Cables enter the hollow shaft of a robot joint from behind, past a circuit board. The joint turns by ±180°, and this twist must not reach the plugs. The part holds the cables at the shaft's mouth.

Measured from the joint axis:
- Three posts with M3 threads on a 104 mm circle at 0°, 120° and 240°, ending 12 mm behind the board.
- Shaft tube: 22 mm bore; the board's own hole is 28 mm.
- The thickest harness is 9 mm and is tied down with a cable tie 2.5 mm wide.
- Two power plugs stand 25 mm high on the board, one at (32, 27), the other at (−43, 0). They must be pulled without removing this part.
- Load: only the pull of twisting cables. No edge may chafe them.
- 1,800 a year.

The plugs are 25 mm high and the posts only 12, so the plugs stand up past this plate. A full disc would sit on them. I leave a ring with three arms, and the plugs come up between the arms.

The ring is 42 mm across with a 28 mm hole, the same as the board's, so it doesn't narrow the way into the shaft. Each arm is 9 mm wide and ends round a 3.4 mm screw hole at its post. In one arm, 24 mm from the axis, a slot of 4 x 2.5 mm takes the cable tie. The harness is held there, and everything beyond it twists in the tube.

With so little load, 1.5 mm of 5052 sheet is stiff enough. It is laser cut and then tumbled, because a raw laser edge would saw at the sleeve as the joint turns.

CAD program (CadQuery, mm):

```python
"""Cable plate large."""

import cadquery as cq

POSTS = 104
BOARD_HOLE = 28
CABLE_PLATE_T = 1.5
CLEARANCE = {3: 3.4}


def spider(posts, d, bore, t):
    """A ring with an arm to each of the three posts."""
    body = cq.Workplane("XY").circle(d / 2).extrude(t)
    arm = cq.Workplane("XY").center(posts / 4, 0).slot2D(posts / 2 + 9, 9).extrude(t)
    for angle in (0, 120, 240):
        body = body.union(arm.rotate((0, 0, 0), (0, 0, 1), angle))
    holes = (
        cq.Workplane("XY")
        .polarArray(posts / 2, 0, 360, 3)
        .circle(CLEARANCE[3] / 2)
        .extrude(t)
    )
    return body.cut(cq.Workplane("XY").circle(bore / 2).extrude(t)).cut(holes)


plate = spider(POSTS, BOARD_HOLE + 14, BOARD_HOLE, CABLE_PLATE_T)

# for a cable tie
tie_slot = (
    cq.Workplane("XY")
    .center(BOARD_HOLE / 2 + 10, 0)
    .rect(4, 2.5)
    .extrude(CABLE_PLATE_T)
    .edges("|Z")
    .fillet(1)
)

result = plate.cut(tie_slot)
```
